The undriven knee of a sit-to-stand rig turns in a spherical plain bearing, and this piece keeps the bearing's outer ring from working out of its seat. The ring is 30 mm across and flush with the shank's outer face; inside it a ball 25 mm in diameter stands 2 mm proud, and a 21 mm washer on the axle's end moves in and out by 1.5 mm and may dip into the cover. Four M4 threads lie at 45 degrees on a 50 mm circle about the same axis, in a round head of 43 mm radius; the end push is only friction from the sliding axle, about 100 N, and the yearly need is two.

The cover must overlap the bearing's outer ring and leave everything inside it free. A 26 mm hole does both: it covers 2 mm of the ring all round, clears the proud ball, and leaves 2.5 mm round the 21 mm washer when the axle slides in.

The outside is 64 mm, well within the shank's head, with 4.75 mm of steel outside each screw hole. The 4.5 mm holes leave the M4 screws some play, because the cover locates nothing.

With 100 N shared by four screws, 3.04 mm S235 sheet is ample. The whole piece is one laser cut with no further machining, then zinc-plated against rust.

The model, in FreeCAD:

```python
"""Idler cover."""

import math
import FreeCAD as App
import Part
from FreeCAD import Vector

CLEAR = {3: 3.4, 4: 4.5, 5: 5.5, 6: 6.6, 8: 9.0}
COVER_D = 64
COVER_T = 3.04
COVER_HOLE = 26
COVER_PCD = 50


def circle_of(pcd, angles):
    return [(pcd / 2 * math.cos(math.radians(a)), pcd / 2 * math.sin(math.radians(a))) for a in angles]


DIAGONALS = (45, 135, 225, 315)
COVER_SCREWS = circle_of(COVER_PCD, DIAGONALS)

cover = Part.makeCylinder(COVER_D / 2, COVER_T)
holes = [Part.makeCylinder(COVER_HOLE / 2, COVER_T)]
for x, y in COVER_SCREWS:
    holes.append(Part.makeCylinder(CLEAR[4] / 2, COVER_T, Vector(x, y, 0)))
cover = cover.cut(holes)

result = cover
Part.show(result)
```
